Design the lid over the electronics in a robot's shoulder. The shoulder is a cast elbow with two round legs whose axes cross at the origin: one of 120 mm diameter along +y, one of 124 mm along +x. Between y = 75 on the first and x = 96 on the second they flow into each other: each line along the skin is a cubic Bézier curve with the points (60c, 75, 60s), (60c, 62c, 60s), (60c, 62c, 62s) and (96, 62c, 62s), where c and s are the cosine and sine of its angle round the leg. Its outer corner is cut off by a plane through (−60, 42) and (86, −62), square to the plane of the axes. The lid completes the rounded corner without a step.

It rests on a gasket that is 1 mm thick when squeezed. Five spring clips in the casting take snap studs. Measured in the cut from its middle, x toward (86, −62), they are at (70, 0), (15, ±51) and (−55, ±42). A stud has a 2.5 mm self-tapping shank, 5 mm long; it takes 5 N to push in and 35 N to pull out.

Wiring comes close behind, so except around the studs keep the inside clear to 3 mm from the outer surface. People lean on it, it gets splashed, and no fastener may show. Quantity: 400 a year.

No fastener may show, so the studs must hold from inside, and the lid needs bosses on a thin curved wall. Moulding gives both in one piece, coloured right through, so scratches don't show. I choose PC-ABS for knocks.

The wall is 2.3 mm at the sides. The program takes this off the legs' radii, and across the rounded corner it grows to 2.85 mm at the middle of the dome, within the 3 mm allowed. A wall of 2.5 mm would grow to 3.1 mm there, 0.1 mm too much. The slanted cut lies outside the elbow's widest line, so every wall leans inward from the rim and the dome leaves a plain two-part mould.

Five bosses of 5.2 mm end level with the rim. Their 2 mm holes let the 2.5 mm shanks cut their own thread. Each boss is tied to the nearby wall by a rib, 1.5 mm thick at the rim. Bosses and ribs have 1° of draft, which thickens them toward the dome, so a faint sink mark may show there.

All five studs together hold 5 × 35 = 175 N against a straight pull; a technician lifts one end first and meets them in turn.

CAD program (CadQuery, mm):

```python
"""Shoulder cover. The origin is on the lid's rim, 1 mm (the gasket) outside the middle of the casting's cut; x points
toward (86, -62) of the elbow, z out of the cut."""

import math
import cadquery as cq

COVER_WALL = 2.3  # at the sides; it grows to 2.85 at the middle of the dome
COVER_RIB = 1.5
GASKET_GAP = 1
BOSS_D = 5.2
STUD_THREAD = 2.5
DRAFT = 1

# The elbow's axes cross at the origin: the long leg runs along +x, the short one along +y.
SHORT_R = 60
SHORT = 75  # to the mouth of the short leg
LONG_R = 62
BEND = 96  # where the long leg begins to bend
HEEL = 42  # where the cover's plane cuts the back of the short leg
TIP = 86  # and the back of the long leg
CATCHES = ((70, 0), (15, 51), (-55, 42))  # the cover's studs, in its plane; those off its middle are pairs


def cover_plane():
    """The slanted plane of the lid's rim: the origin midway between heel and tip, x toward the tip, z outward."""
    heel, tip = cq.Vector(-SHORT_R, HEEL, 0), cq.Vector(TIP, -LONG_R, 0)
    along = tip - heel
    outward = along.cross(cq.Vector(0, 0, 1)).normalized()
    return cq.Plane((heel + tip) * 0.5 + outward * GASKET_GAP, along, outward)


def skin(wall=0.0):
    """One side of the elbow's back, or of the room inside a wall, in the cover's plane: the round of the short leg
    flows through the mitre into that of the long leg."""
    rs, rl = SHORT_R - wall, LONG_R - wall
    plane = cover_plane()
    rows = []
    for i in range(41):
        u = i / 40
        at_short, at_long = (1 - u) ** 3, u**3
        share = u * u * (3 - 2 * u)
        row = []
        for j in range(41):
            angle = math.radians(90 + 2.5 * j)  # a little past the middle of the back
            c, s = math.cos(angle), math.sin(angle)
            point = cq.Vector(
                BEND * at_long + rs * c * (1 - at_long),
                SHORT * at_short + rl * c * (1 - at_short),
                s * (rs * (1 - share) + rl * share),
            )
            row.append(plane.toLocalCoords(point))
        rows.append(row)
    return cq.Face.makeSplineApprox(rows, tol=1e-3, minDeg=3, maxDeg=8)


def dome(wall, bottom):
    """All that lies under the skin, down to a height."""
    block = cq.Workplane("XY", origin=(0, 0, bottom)).box(300, 150, 100, centered=(True, False, False))
    half = cq.Workplane(obj=block.val().split(skin(wall))).solids("<Z")
    return half.mirror("XZ", union=True)


def cover_outside():
    """The smooth dome of a cover."""
    return dome(0, 0)


def cover_inside():
    """The room under a cover, less the ribbed bosses of its studs"""
    height, pilot = 0.6 * LONG_R, 0.4 * STUD_THREAD
    lean = height * math.tan(math.radians(DRAFT))
    base = cq.Vector(0, 0, -1)
    rib = (
        cq.Workplane("YZ")
        .polyline(
            [
                (-COVER_RIB / 2, -1),
                (COVER_RIB / 2, -1),
                (COVER_RIB / 2 + lean, height),
                (-COVER_RIB / 2 - lean, height),
            ]
        )
        .close()
        .extrude(40)
    )
    boss = (
        cq.Workplane(obj=cq.Solid.makeCone(BOSS_D / 2, BOSS_D / 2 + lean, height + 1, pnt=base))
        .union(rib)
        .cut(cq.Workplane(obj=cq.Solid.makeCone(pilot, pilot - 0.6 * lean, height + 1, pnt=base)))
    )

    room = dome(COVER_WALL, -0.5)
    for x, y in CATCHES:
        for side in (1, -1) if y else (0,):
            # each rib runs toward the rim
            room = room.cut(boss.rotate((0, 0, 0), (0, 0, 1), 90 * side).translate((x, side * y, 0)))
    return room


result = cover_outside().cut(cover_inside())
```
